- What it does: an angler turns two of these by hand to clamp or free the battery lid of a bait boat.
- Lid: a tab 2.4 mm thick with a 4 mm hole. Datum is the tab's top face on the hole's axis.
- Below the tab: a deck boss with a brass M3 thread, 6 mm long from the boss's top. The hole goes on to 12.6 mm below that top.
- Around it: the edge of a switch's rubber boot comes within 7 mm of the axis, and the lid's side within 9.7 mm. Above is free.
- Load: finger-tight, enough to squeeze a foam gasket. The thread and the grip must turn as one in both directions.
- Wet hands, rain, sun.
- 40,000 a year.

A bought screw makes a better M3 thread than plastic does, so the knob is only a grip that holds standard hardware. It is ABS, 10 mm wide at its foot and 8.5 mm high, which leaves 2 mm to the switch's boot.

An M3 x 20 screw drops in from the top. Its head sits in a 6 mm recess 2.5 mm deep. From below, a nylon-insert nut goes into a hexagon 5.6 mm across flats and 4.2 mm deep. Tightened against each other across 1.8 mm of plastic, screw and nut lock in the knob. The hexagon then carries the torque both ways, without glue.

The screw reaches 14 mm below the knob. Less the tab, 11.6 mm enter the boss, so it passes right through the brass thread and stops 1 mm short of the hole's end.

The core forms the hexagon, and the side narrows by 1.5° to leave the mould. The top edge is rounded for the fingers.

The model, in FreeCAD:

```python
"""Lid knob. A screw and its nylon-insert nut lock in it, and turn with it."""

import FreeCAD as App
import Part
from FreeCAD import Vector
from math import cos, radians, sin, tan

DRAFT = 1.5
PIN_DRAFT = 0.6
CLEAR = 3.2
NYLON_NUT_T = 4
KNOB_D = 10
KNOB_H = 8.5
KNOB_SEAT = 6


def lean(height, angle=DRAFT):
    return abs(height) * tan(radians(angle))


def peg(x, y, z0, z1, d, draft=PIN_DRAFT):
    """A boss or cored hole, d across at z0, that narrows toward z1."""
    base = Vector(x, y, z0)
    axis = Vector(0, 0, 1 if z1 > z0 else -1)
    if not draft:
        return Part.makeCylinder(d / 2, abs(z1 - z0), base, axis)
    return Part.makeCone(d / 2, d / 2 - lean(z1 - z0, draft), abs(z1 - z0), base, axis)


knob = peg(0, 0, 0, KNOB_H, KNOB_D, DRAFT)
top_edges = [e for e in knob.Edges if e.CenterOfMass.z > KNOB_H - 0.01]
knob = knob.makeFillet(0.6, top_edges)

corner_r = 5.6 / 2 / cos(radians(30))
corners = [Vector(corner_r * cos(radians(60 * i)), corner_r * sin(radians(60 * i)), 0) for i in range(6)]
nut = Part.Face(Part.makePolygon(corners + corners[:1])).extrude(Vector(0, 0, NYLON_NUT_T + 0.2))
knob = knob.cut(nut)
knob = knob.cut(peg(0, 0, 0, KNOB_H, CLEAR, 0))
knob = knob.cut(peg(0, 0, KNOB_H, KNOB_SEAT, 6))

result = knob.removeSplitter()
Part.show(result)
```
